- Finishes the upper edge of the cloth waist pad in a walking exoskeleton, so that it doesn't fray.
- Lies on the pad's outer face, the one toward the rigid waist shell.
- Datum: the spine, along the pad; heights above the hip axes. The pad's edge is at 268 mm out to 76 mm each way, falls to 224 mm at 408 mm, and ends at 216 mm at 510 mm.
- The shell lies in the same layer as the binding. Its rim falls from 224 mm near the back to 212 mm at its front end, 406 mm from the spine. To suit the wearer's width, each half of the shell is set up to 30 mm further in or 20 mm further out, and its front end moves with it. The binding must not ride up on it.
- Sees only handling, sweat and washing.
- One per set, 20 a year.

The shell's rim limits the width. Toward the shell's front end the pad's edge stands only about 14 mm above it, and about 12 mm with the shell at its widest. A binding 8 mm wide leaves some 4 mm even then, so the pad can be laid a little crooked and still sit flat.

It is polyester cloth, 0.6 mm thick and about 1,023 mm long, in one piece from one front end to the other. The pad's edge slopes and changes direction four times, where a straight tape would pucker. The strip is therefore cut to the edge's own line, with the same gentle 300 mm curves at the corners. Both ends are cut square to finish level with the pad.

Sewing it on wouldn't by itself stop the fraying: it lies flat on one face of the pad and doesn't enclose the cut edge, and its own edges are cut cloth too. The binding is therefore cut all round with a hot knife, which melts the polyester's thread ends together, before it is sewn on. The pad's own edge depends on the same treatment: its designer is asked to make the pad of polyester cloth too, and to have its whole upper edge cut with a hot knife before the two are sewn to each other.

The part in CadQuery (millimetres):

```python
"""Upper pad binding, as worn: x forward and z up from the hip axes, y to the left from the wearer's middle. The spine is at x = -148, y = 0."""

import math
import cadquery as cq


def cos(angle):
    return math.cos(math.radians(angle))


class Strip:
    def __init__(self, start, heading, steps, thick):
        self.start, self.heading, self.steps, self.thick = start, heading, steps, thick


HALF_WIDTH = 215  # from the wearer's middle to the datum plane of the drives
HINGE_IN = -17
HINGE_Y = HALF_WIDTH + HINGE_IN
FORK_T = 16
STAY_T = 5
SHELL_Y = HINGE_Y - FORK_T / 2 - STAY_T
SHELL_BACK = -149
SHELL_FRONT = 80
SHELL_REAR_R = 93
SHELL_FRONT_R = 100
SHELL_T = 1.5  # each front wing opens 70 mm for the wearer with under 20 N, and 0.9% of strain along the stay
BINDING_W = 8
BINDING_T = 0.6  # polyester cloth, cut with a hot knife so that its edges don't fray
PAD_LOW = [(0.66, 42, 30), (0.83, 104, 30), (1, 84, 0)]
PAD_HIGH = [(1, 216, 0), (0.8, 224, 300), (0.15, 268, 300)]


def rounded(corners):
    """A closed outline through corners (x, y, radius)."""
    outline = cq.Face.makeFromWires(cq.Wire.makePolygon([cq.Vector(x, y, 0) for x, y, _ in corners], close=True))
    for x, y, radius in corners:
        if radius:
            corner = min(outline.Vertices(), key=lambda v: (v.Center() - cq.Vector(x, y, 0)).Length)
            outline = outline.fillet2D(radius, [corner])
    return outline


def k_factor(strip, radius):
    return 0.38 if radius <= strip.thick else 0.43 if radius <= 3 * strip.thick else 0.5


def stations(strip):
    """Where each step begins in the flat, and where the last one ends."""
    marks = [0]
    for step in strip.steps:
        bent = isinstance(step, tuple)
        marks.append(marks[-1] + (math.radians(abs(step[0])) * (step[1] + k_factor(strip, step[1]) * strip.thick) if bent else step))
    return marks


def on_strip(strip, s):
    """The plane at a place of the flat: x along the strip, z into its thickness."""
    x, y = strip.start
    at, marks = cq.Location((x, y, 0), (0, 0, 1), strip.heading), stations(strip)
    for step, begin, end in zip(strip.steps, marks, marks[1:]):
        share = min(max((s - begin) / (end - begin), 0), 1)
        if isinstance(step, tuple):
            radius = step[1] + strip.thick if step[0] > 0 else -step[1]
            at = at * cq.Location((0, radius, 0), (0, 0, 1), step[0] * share) * cq.Location((0, -radius, 0))
        else:
            at = at * cq.Location((step * share, 0, 0))
    return cq.Plane(at * cq.Location((0, 0, 0), (1, 0, 0), -90))


def laid_round(strip, outline):
    """A flat outline laid round a strip, with its edges square to the face."""
    edges = outline.Edges()

    def section(s):
        heights = []
        for edge in edges:
            a, b = sorted((edge.startPoint(), edge.endPoint()), key=lambda p: p.x)
            if b.x - a.x > 1e-3 and a.x - 1e-4 <= s <= b.x + 1e-4:
                if edge.geomType() == "LINE":
                    heights.append(a.y + (b.y - a.y) * (s - a.x) / (b.x - a.x))
                else:
                    centre = edge.arcCenter()
                    rise = math.sqrt(max(edge.radius() ** 2 - (s - centre.x) ** 2, 0))
                    heights.append(centre.y + math.copysign(rise, edge.positionAt(0.5).y - centre.y))
        plane = on_strip(strip, s)
        low, high = min(heights), max(heights)
        return [plane.toWorldCoords((0, -z, depth)) for z, depth in ((low, 0), (high, 0), (high, strip.thick), (low, strip.thick))]

    marks = sorted([*stations(strip), *[v.X for v in outline.Vertices()]])
    marks = marks[:1] + [b for a, b in zip(marks, marks[1:]) if b - a > 0.01]
    faces = [cq.Face.makeFromWires(cq.Wire.makePolygon(section(s), close=True)) for s in (marks[0], marks[-1])]
    for begin, end in zip(marks, marks[1:]):
        sections = [section(begin + (end - begin) * (1 - cos(angle)) / 2) for angle in range(0, 181, 10)]
        run = [0.0]
        for a, b in zip(sections, sections[1:]):
            run.append(run[-1] + max((p - q).Length for p, q in zip(a, b)))
        rails = [cq.Edge.makeSpline(list(points), parameters=run) for points in zip(*sections)]
        faces += [cq.Face.makeRuledSurface(a, b) for a, b in zip(rails, rails[1:] + rails[:1])]
    return cq.Solid.makeSolid(cq.Shell.makeShell(faces))


def waist_strip(inset, thick):
    """Round the waist from the left front to the right front; it closes over the belly."""
    front, rear = SHELL_FRONT_R - inset - thick, SHELL_REAR_R - inset - thick
    side, belly = SHELL_FRONT - SHELL_BACK - SHELL_FRONT_R - SHELL_REAR_R, SHELL_Y - SHELL_FRONT_R
    half = [belly - 1, (90, front), side, (90, rear)]
    return Strip((SHELL_FRONT - inset, 1), 90, [*half, 2 * (SHELL_Y - SHELL_REAR_R), *half[::-1]], thick)


def waist_outline(strip, low, high):
    middle = stations(strip)[-1] / 2
    half = low + high
    return rounded([(middle * (1 + share), z, r) for share, z, r in half] + [(middle * (1 - share), z, r) for share, z, r in half[::-1]])


def pad_binding(which):
    strip = waist_strip(SHELL_T - BINDING_T, BINDING_T)
    edge, lift = (PAD_HIGH, -BINDING_W) if which == "upper" else (PAD_LOW, BINDING_W)
    other = [(share, z + lift, r) for share, z, r in edge[::-1]]
    return strip, waist_outline(strip, *((other, edge) if which == "upper" else (edge, other)))


which = "upper"

result = cq.Workplane(obj=laid_round(*pad_binding(which))).clean()
```
